The uppermost slide of a microscope stage holds the specimen and moves ±42.5 mm in Y. Dimensions in mm, from the optical axis at mid-travel, z from the stage's lowest face.

1. Specimen holder: 258 × 155, dropped in from above, carried on its short edges, front right corner bevelled. It must sit without play and be levelled. Holder and load weigh 6.1 kg (60 N); thrust is up to 18 N.
2. Two guide rails below, tops at z = 51, eight M4 threads in each, every 25 on x = ±140, the rows centred on y = 5.
3. Fixed walls outside the rails reach z = 50.5; a lid on the right one reaches 50.9.
4. Magnet track 36 × 206 on x = 199.5, its back at z = 52.5.
5. A fixed stop, 7 in diameter, stands at (130, 0) up to z = 49.
6. The plate beneath lies at z = 45 between the rails.
7. A 60 circle round the optical axis stays open, also with the stage 62.5 off centre in X.
8. 200 plates a year, wiped with alcohol.
9. Glued in from below: an encoder tape 6 × 100, centred on (168.5, -5) and running in Y; two limit magnets, 4 in diameter and 3 high, at (161.5, -5.5) and (161.5, 92.5); and a rubber buffer 14 long, 8 wide and 4 high at each end of the fixed stop's path.

A frame that is thick round its opening and thin over the guides suits these levels. I mill it from 6061-T6, relieve it after roughing and anodise it, with the rail pads masked. It is 12.5 mm thick round the window and 6.5 mm over the fixed walls, which it clears by 1 mm, and by 0.6 mm at the lid.

The recess is 258.4 × 155.4 mm and 3 mm deep. The window under it is 232 mm long, leaving a 13.2 mm ledge at each end. Six M4 set screws in the ledges level the holder. They stand at x = ±122, only 18 mm from the rail screws, so the load hardly bends the long sides.

A reamed 6 mm hole in the front right corner takes a 20 N sprung pin that pushes the holder into the opposite corner with 14 N each way. The rest of the slide weighs about 1.8 kg, so the holder's share of the thrust is 18 × 6.1 / 7.9 = 13.9 N. The pin alone only just holds that; friction on the supports, about 6 N at a coefficient of 0.1, is the margin.

Below are a 40 mm channel for the magnets and an 8 mm slot in which the fixed stop runs. A shallow round cut widens the window by 4 mm at its right edge.

CAD program (CadQuery, mm):

```python
"""Top plate."""

import cadquery as cq

Y_TRAVEL = 81
OVERRUN = 2
Y_STROKE = Y_TRAVEL + 2 * OVERRUN
OUT = 300  # beyond every edge
R_SMALL = 3.5
PITCH = {2: 0.4, 3: 0.5, 4: 0.7, 5: 0.8}
RAIL_H = 8
PAIR_W = 18
RAIL_HOLE = 5.5
RAIL_ROW = [25 * (i - 3.5) for i in range(8)]
RELIEF = 0.5
RAIL_GRIP = 2.8
Y_PAIR, Y_RAIL_MID, Y_SEAT, Y_STAGGER = 145.5, 2, 43, 3  # stagger: inner rails behind outer ones at mid-travel
YOKE_GRIP = 1.8  # grip: plate left under a yoke screw's head
Y_YOKE, Y_TRACK, Y_YOKE_TOP = (206, 36), 199.5, 52.5
Y_YOKE_SCREWS = [(Y_TRACK + v, 34 * i - 78.5) for i in range(6) for v in (-11, 11)]
SCALE_W = 6
SCALE_T = 0.35
SCALE_SPARE = 19
LIMIT_AT = (48, 1.5)
HALLS = [(-4, 5.5), (5, 5.5)]
FLAG_D, FLAG_H, FLAG_REACH = 4, 3, 4  # magnets, south pole down, that trip the limit sensors from 2.5 to 4 aside
STOP_W, BUFFER_L, BUFFER_H, STRIKER_D = 8, 14, 4, 7  # a buffer stops 11 kg from 300 mm/s within 5 mm, and 8 are free
Y_STOP = 130
WING_RIGHT = 224
TOP_LEFT, TOP_HALF, TOP_Z, TOP_KEEL, SKIRT_LEFT = -172, 104, 58, 45.5, 176
TOP_UNDER = Y_SEAT + RAIL_H + RELIEF
HOLDER, HOLDER_PLAY, TOP_WINDOW, RECESS_R, LEDGE_Z = (258, 155), 0.4, 232, 8, 55
RECESS = [size + HOLDER_PLAY for size in HOLDER]
CLIP_AT = (127.2, -75.7)
CLIP_BODY = (6, 7)
THUMB_AT, THUMB_R = (100, -37), 20
SUPPORTS = [(x, y) for x in (-122, 122) for y in (-55, 0, 55)]
ACCESSORY_HOLES, EDGE_HOLE = [(-140, -64.5), (-140, 0), (133, -64.5), (133, 0), (133, 64.5)], (-164.5, 0)
BADGE = (143, 187, -101, -87.5)
BADGE_DEPTH = 0.6
LOCK_AT, LOCK_D = (-115, 92), 6.1
Y_SENSE = (168.5, -5)

RAIL_SCREWS = [(side * (Y_PAIR - RAIL_HOLE), Y_RAIL_MID + Y_STAGGER + u) for side in (-1, 1) for u in RAIL_ROW]
# Each magnet comes within reach of its sensor at one end of the free travel.
FLAGS = [
    (Y_SENSE[0] - LIMIT_AT[1] - v, Y_SENSE[1] + LIMIT_AT[0] + u + way * (Y_TRAVEL / 2 + FLAG_REACH))
    for (u, v), way in zip(HALLS, (-1, 1))
]


def level(z):
    return cq.Workplane("XY", origin=(0, 0, z))


def block(x0, x1, y0, y1, z0, z1, r=0):
    body = cq.Workplane("XY", origin=(x0, y0, z0)).box(x1 - x0, y1 - y0, z1 - z0, centered=False)
    return body.edges("|Z").fillet(r) if r else body


# Plate with the holder's window, thumb notch, recess and badge
top = (
    block(TOP_LEFT, WING_RIGHT, -TOP_HALF, TOP_HALF, TOP_KEEL, TOP_Z)
    .cut(block(-TOP_WINDOW / 2, TOP_WINDOW / 2, -RECESS[1] / 2, RECESS[1] / 2, -OUT, OUT, RECESS_R))
    .cut(level(0).moveTo(*THUMB_AT).circle(THUMB_R).extrude(OUT))
    .cut(block(-RECESS[0] / 2, RECESS[0] / 2, -RECESS[1] / 2, RECESS[1] / 2, LEDGE_Z, OUT, RECESS_R))
    .cut(level(LEDGE_Z).moveTo(*CLIP_AT).circle(R_SMALL).extrude(OUT))
    .cut(block(*BADGE, TOP_Z - BADGE_DEPTH, OUT, R_SMALL))
)

# Underside: rail pads, room for the lips, magnet channel, stop slot and tape groove
channel_half = (Y_YOKE[1] + 4) / 2
groove_half = (Y_TRAVEL + SCALE_SPARE) / 2 + R_SMALL
top = (
    top.cut(block(Y_PAIR - PAIR_W / 2, Y_PAIR, -OUT, OUT, -OUT, Y_SEAT + RAIL_H))
    .cut(block(-Y_PAIR, -Y_PAIR + PAIR_W / 2, -OUT, OUT, -OUT, Y_SEAT + RAIL_H))
    .cut(block(-OUT, -Y_PAIR, -OUT, OUT, -OUT, TOP_UNDER))
    .cut(block(Y_PAIR, SKIRT_LEFT, -OUT, OUT, -OUT, TOP_UNDER))
    .cut(block(Y_TRACK - channel_half, Y_TRACK + channel_half, -OUT / 2, OUT / 2, -OUT, Y_YOKE_TOP))
    .cut(
        level(TOP_KEEL + BUFFER_H)
        .center(Y_STOP, 0)
        .slot2D(Y_STROKE + STRIKER_D + 2 * BUFFER_L, STOP_W, 90)
        .extrude(-TOP_Z)
    )
    .cut(
        block(
            Y_SENSE[0] - SCALE_W / 2, Y_SENSE[0] + SCALE_W / 2 + 2,
            Y_SENSE[1] - groove_half, Y_SENSE[1] + groove_half,
            -OUT, TOP_UNDER + SCALE_T, R_SMALL,
        )
    )
    # limit magnets
    .cut(level(TOP_UNDER).pushPoints(FLAGS).circle((FLAG_D + 0.1) / 2).extrude(FLAG_H))
)

top = (
    top.copyWorkplane(level(TOP_Z))
    # rail screws
    .pushPoints(RAIL_SCREWS)
    .cboreHole(4.5, 8, TOP_Z - Y_SEAT - RAIL_H - RAIL_GRIP)
    # yoke screws
    .pushPoints(Y_YOKE_SCREWS)
    .cboreHole(3.4, 6.2, TOP_Z - Y_YOKE_TOP - YOKE_GRIP)
    # holder supports
    .pushPoints(SUPPORTS)
    .hole(4)
    # accessory holes
    .pushPoints(ACCESSORY_HOLES)
    .hole(3 - PITCH[3], 7.2)
    .pushPoints(ACCESSORY_HOLES)
    .hole(3, 5)
    # plain holes
    .pushPoints([LOCK_AT, EDGE_HOLE])
    .hole(LOCK_D)
    # holder clip
    .pushPoints([CLIP_AT])
    .hole(CLIP_BODY[0])
)

result = top
```
